The rail of a bench's base is a square tube with a 17.6 mm bore and 0.8 mm inside corners, and each end needs a thread for the bolt that draws it against a leg. The part sits inside the bore, centred on it, with one face flush with the tube's end so that it bears on the leg's wall; the M6 × 1 bolt enters through that face and reaches 11.8 mm into the tube. Hand tightening gives about 4,000 N and rocking of the frame adds some 350 N, the rail is powder coated with the part in place, and 40,000 are needed each year.

A plate 17.3 mm square enters the bore with 0.15 mm a side, and its 2 mm corners clear the tube's. S235 welds well to the rail.

In 4 mm strip the thread would have only four turns. A collar 8 mm across, drawn 2 mm above the plate, makes six, without thicker strip or a separate nut. The load on the thread is then 4,350 / (π × 6 × 6 × 0.75), about 51 MPa. The collar points into the rail, where the bolt's end has room, and the flat face lies against the leg. The bolt pulls plate and leg wall together, so the plate hardly bends.

At 40,000 a year a press tool that blanks the plate and draws the collar pays for itself. The collar's steel comes out of its hole, and a 5 mm tapping hole in 4 mm strip gives at most 79 mm³. A collar 10 mm across would take 118 mm³; at 8 mm across it takes 61 mm³ and leaves 1 mm of wall outside the thread. The hole is then tapped, and masked during powder coating.

CAD program (CadQuery, mm):

```python
"""Nut plate. Welded flush into the rail's end, so that it bears on the leg; tapped for the ISO M6 rail bolt."""

import cadquery as cq

M6 = 6
TUBE = 20
TUBE_WALL = 1.2
NUT_T, NUT_R, COLLAR_H, INSIDE_PLAY = 4, 2, 2, 0.3
COLLAR_D = 8  # the tapping hole's steel is enough for this
INSERT_W = TUBE - 2 * TUBE_WALL - INSIDE_PLAY  # nut plate

plate = (
    cq.Workplane("XY")
    .box(INSERT_W, INSERT_W, NUT_T, centered=(True, True, False))
    .edges("|Z")
    .fillet(NUT_R)
    .faces(">Z")
    .workplane()
    .circle(COLLAR_D / 2)
    .extrude(COLLAR_H)  # drawn collar
    .faces(">Z")
    .workplane()
    .hole(M6)
)

result = plate
```
